At the tip of a whirling arm, this part joins four pivot lugs to the rod that carries a small rotorcraft. With the rod's axis as datum, the lugs' feet, 6 mm wide and 22 mm high, stand 15.5 mm to each side, at 40 mm below and 80 mm above; each has two M3 threads 14 mm apart, one above the other, and a 3 mm dowel midway between them. On the opposite face sits the rod's socket, with a 28 mm flange and three M3 holes on a 20 mm circle, one at the top; a hard landing loads the rod with 35 N at 287 mm, the arm's tip should stay light, and one is needed a year.

The landing brings 35 N x 0.287 m = 10 N m, which bends the part between the socket and the lugs. A flat plate of 6061 aluminium takes that with no joints of its own. I mill its outline and holes in one clamping, since the four dowel holes decide whether the pivots are parallel.

The outline is a triangle with 8 mm corners. It is wide at the socket, where the bending is greatest, and narrow at the upper lugs, where it still leaves over 6 mm of metal beside the screw holes.

At the socket's top screw the plate is 88 mm wide, less a 3.4 mm hole. With 3 mm of thickness that gives 127 mm³, so even if one side took the whole moment the stress is 79 MPa. At 1.5 mm it would be about 315 MPa, beyond the yield of 6061-T6.

Screws pass through clearance holes; only the 3 mm dowel holes locate the lugs.

The part in CadQuery (millimetres):

```python
"""End plate."""

import math
import cadquery as cq

CLEAR = {2: 2.4, 2.5: 2.9, 3: 3.4, 4: 4.5, 5: 5.5, 6: 6.6, 8: 9}
SHIM = 0.5
ARM_SPACING = 120
PIVOT_BLOCK = (28, 22, 34)
BEARING_FLANGE = (15, 1)
CHEEK_T = 6
CHEEK_Y = PIVOT_BLOCK[1] / 2 + SHIM + BEARING_FLANGE[1]
END_T = 3
END_BASE = 124
END_LOW = -60
END_APEX = 180
END_R = 8
LUG_SCREWS = 14
SIDE_ROD_RISE = 40
LUG_PIN_D = 3
SOCKET_PCD = 20


def polar(radius, count, start=0):
    return [(radius * math.cos(a), radius * math.sin(a)) for a in (math.radians(start + k * 360 / count) for k in range(count))]


LUG_AT = [(s * (CHEEK_Y + CHEEK_T / 2), z - SIDE_ROD_RISE) for z in (0, ARM_SPACING) for s in (-1, 1)]
LUG_HOLES = [(y, z + s * LUG_SCREWS / 2) for y, z in LUG_AT for s in (-1, 1)]


def make_end_plate():
    """The black triangle; the side rod stands at its origin."""
    return (
        cq.Workplane("XY")
        .polyline([(-END_BASE / 2, END_LOW), (END_BASE / 2, END_LOW), (0, END_APEX)])
        .close()
        .extrude(END_T)
        .edges("|Z")
        .fillet(END_R)
        .faces(">Z")
        .workplane(origin=(0, 0, END_T))
        .pushPoints(LUG_HOLES + polar(SOCKET_PCD / 2, 3, 90))
        .hole(CLEAR[3])
        .faces(">Z")
        .workplane(origin=(0, 0, END_T))
        .pushPoints(LUG_AT)
        .hole(LUG_PIN_D)
    )


result = make_end_plate()
```
